- Job: give the floor of a robot mop a removable face above its right-hand wet pad, which swings sideways.
- Datum: robot's middle on the ground; x right, y forward, z up, in mm.
- It lies against the floor's flat underside at z 26. Pilot holes for 2.2 mm screws (heads 1.8 high) open there at (70, -141), (131, -95) and (56.5, -50).
- A pivot boss, 8 in diameter, reaches down through it at (86.5, -49.9).
- A drive nose of 21.5 diameter also passes through. It swings on a 60 radius about that pivot, from -109.5° to -70.5°.
- The raised pad's top comes up to z 22.
- Room: x above 44, y behind -42, inside a radius of 172; keep off the screw head at (142, -92), and leave open the floor's 6.6 hole at (156, -57.5), through which a deck screw is driven from below.
- Load: only spray and wiping.
- 200,000 a year.

Height decides this part. Between the floor at 26 mm and the raised pad at 22 mm there are 4 mm, and the screw heads take 1.8 mm. A flat plate 1.6 mm thick leaves 0.6 mm under the heads; a 2.5 mm plate would make them rub on the pad.

It carries no load and gets wet, so injection-moulded ABS is enough. Being flat, it needs no slides.

The curved slot is 22.9 mm wide, which leaves 0.7 mm on each side of the swinging nose. The hole round the pivot boss is 8.6 mm, or 0.3 mm clear all round. Three 2.5 mm holes pass the screws.

The outer edge follows the robot's round with large radii, and cuts inside the screw head at (142, -92) and the deck screw's hole at (156, -57.5).

The part in CadQuery (millimetres):

```python
"""Swing cover."""

import math
import cadquery as cq


def polar(r, angle, centre=(0, 0)):
    return centre[0] + r * math.cos(math.radians(angle)), centre[1] + r * math.sin(math.radians(angle))


SMALL = dict(d=2.2, length=6.5, head=4.2, high=1.8, clear=2.5, pilot=1.75, boss=4.8, depth=5.6)  # thread-forming screws
FLOOR = 26
SWING_COVER_SCREWS, SWING_COVER_Z = [(70, -141), (131, -95), (56.5, -50)], 24.4
ARM = 60
NOSE_D = 21.5
PAD_X = 66.5
PAD_Y = -106.5
PAD_REACH = 40
MOP_SWING = 2 * math.degrees(math.asin(PAD_REACH / 2 / ARM))
RIGHT_MOP_ANGLE = -90 - MOP_SWING / 2
RIGHT_MOP_PIVOT = polar(-ARM, RIGHT_MOP_ANGLE, (PAD_X, PAD_Y))


def outline(start, end, *corners):
    """A plate from level start to level end, its polygon through (x, y, corner radius)."""
    plate = cq.Workplane("XY", origin=(0, 0, start)).polyline([c[:2] for c in corners]).close().extrude(end - start)
    for x, y, r in corners:
        plate = plate.edges(cq.selectors.NearestToPointSelector((x, y, (start + end) / 2))).fillet(r)
    return plate


def arc_slot(plate, centre, r, a0, a1, width):
    """Draws a slot along an arc on the plate's workplane."""
    middle = (a0 + a1) / 2
    outer, inner = r + width / 2, r - width / 2
    return (
        plate.moveTo(*polar(outer, a0, centre))
        .threePointArc(polar(outer, middle, centre), polar(outer, a1, centre))
        .threePointArc(polar(width / 2, a1 + 90, polar(r, a1, centre)), polar(inner, a1, centre))
        .threePointArc(polar(inner, middle, centre), polar(inner, a0, centre))
        .threePointArc(polar(width / 2, a0 - 90, polar(r, a0, centre)), polar(outer, a0, centre))
        .close()
    )


def mop_slot(plate, width):
    return arc_slot(plate, RIGHT_MOP_PIVOT, ARM, RIGHT_MOP_ANGLE, RIGHT_MOP_ANGLE + MOP_SWING, width)


thickness = FLOOR - SWING_COVER_Z
cover = outline(
    SWING_COVER_Z, FLOOR,
    (47, -44, 3), (150, -44, 14), (151, -72, 30), (128, -107, 60), (98, -135, 60), (66, -153, 3), (47, -135, 5),
)
cover = mop_slot(cover, NOSE_D + 1.4).cutBlind(thickness)
cover = cover.pushPoints([RIGHT_MOP_PIVOT]).circle(8.6 / 2).cutBlind(thickness)
cover = cover.pushPoints(SWING_COVER_SCREWS).circle(SMALL["clear"] / 2).cutBlind(thickness)

result = cover
```
